A transfer switch measures its supply voltages at the breakers' incoming terminals. This part takes the voltage off a terminal for a push-on lead. Distances are from the terminal screw's axis and from the top of the terminal bar.

- Bar: 16 mm wide, 2.5 mm thick; it ends 8 mm beyond the axis, and the case 8.5 mm beyond.
- Screw: M8, 10 N m. It clamps a cable lug 17 mm wide on top of this part, so the cable's 100 A passes through it.
- Lead: receptacle for a 4.8 x 0.8 mm tab, in an insulating sleeve 7 mm across. The sleeve's mouth is 12.5 mm from the axis, and the lead runs straight on, away from the case.
- The lug must lie flat, with the sleeve underneath it.
- The lead carries at most 2 A.
- Yearly need: 160,000.

The cable lug and the lead's sleeve both want the space in front of the terminal. A straight tab would hold the 7 mm sleeve 3.1 mm above the lug's seat, and the lug would tilt. The tab is therefore cranked 4.5 mm toward the wall, which puts the top of the sleeve 1.4 mm below the lug. The crank stands 1.3 mm beyond the bar's end, so the ring still lies flat on the bar.

The ring is 15 mm across with an 8.4 mm hole. Its face is 121 mm², so the cable's current crosses it at 100 / 121 = 0.8 A/mm².

Strip 0.8 mm thick is already the thickness the receptacle takes. The tab is 4.8 mm wide and reaches 6 mm into it. Brass conducts well and bends without cracking; tin plating keeps both contacts clean. A progressive die pierces and cranks the part, which suits 160,000 a year.

CAD program (build123d, mm):

```python
"""Sensing tab. A ring under a line terminal's washers, which steps back behind the cable's lug and ends in a 4.8 x 0.8 push-on tab."""

import math
from build123d import *

def turned(point, angle, about=(0, 0)):
    """A point of a lever, given from its pivot, once the lever has turned by angle and its pivot lies at about."""
    c, s = math.cos(math.radians(angle)), math.sin(math.radians(angle))
    return (about[0] + c * point[0] - s * point[1], about[1] + s * point[0] + c * point[1])


def heading(a, b):
    return math.degrees(math.atan2(b[1] - a[1], b[0] - a[0]))


TERMINAL_Y = 56.5
BAR_W = 16
LUG_HOLE = 8.4
SENSING_T = 0.8
SENSING_CRANK = 9.7
SENSING_DROP = 4.5
SLEEVE_Y = 69
CUT = Mode.SUBTRACT


def outline(points, r=0):
    """A polygon with corners of radius r; a third number gives a corner a radius of its own."""
    if sum(a[0] * b[1] - a[1] * b[0] for a, b in zip(points, [*points[1:], points[0]])) < 0:
        points = points[::-1]
    with BuildSketch() as sketch:
        Polygon(*[p[:2] for p in points], align=None)
        for p in points:
            if radius := p[2] if len(p) > 2 else r:
                fillet(sketch.vertices().sort_by_distance((p[0], p[1], 0))[0], radius)
    return sketch.sketch


def folded(path, t, r):
    """The edge view of a strip of thickness t that is bent along the middle line path, with inside radius r."""
    left, right = [], []
    for k, p in enumerate(path):
        before = heading(path[k - 1], p) if k else heading(p, path[1])
        turn = (heading(p, path[k + 1]) - before + 180) % 360 - 180 if 0 < k < len(path) - 1 else 0
        aside = t / 2 / math.cos(math.radians(turn / 2))
        left.append((*turned((0, aside), before + turn / 2, p), turn and (r if turn > 0 else r + t)))
        right.append((*turned((0, -aside), before + turn / 2, p), turn and (r + t if turn > 0 else r)))
    return outline(right + left[::-1])


def across(sketch, width, x=0, mode=Mode.ADD):
    """Extrudes a side view, drawn as (Y, Z), over a width about x."""
    extrude(Plane.YZ.offset(x - width / 2) * sketch, width, dir=(1, 0, 0), mode=mode)


def mirrored(edge):
    """The whole of an outline that is given on the right of its middle line."""
    return outline(edge + [(-x, *rest) for x, *rest in edge[::-1]])


r, end, top = BAR_W / 2 - 0.5, SLEEVE_Y - TERMINAL_Y + 6, SENSING_T / 2
with BuildPart() as tab:
    across(folded([(-BAR_W, top), (SENSING_CRANK, top), (SENSING_CRANK, top - SENSING_DROP), (end, top - SENSING_DROP)], SENSING_T, SENSING_T), BAR_W)
    with BuildSketch() as plan:
        Circle(r)
        add(mirrored([(2.4, 0), (2.4, end, 0.8)]))
        fillet(plan.vertices().filter_by_position(Axis.Y, 1, r), 1)
        Circle(LUG_HOLE / 2, mode=CUT)
    extrude(amount=2 * SENSING_DROP, both=True, mode=Mode.INTERSECT)

result = tab.part
```
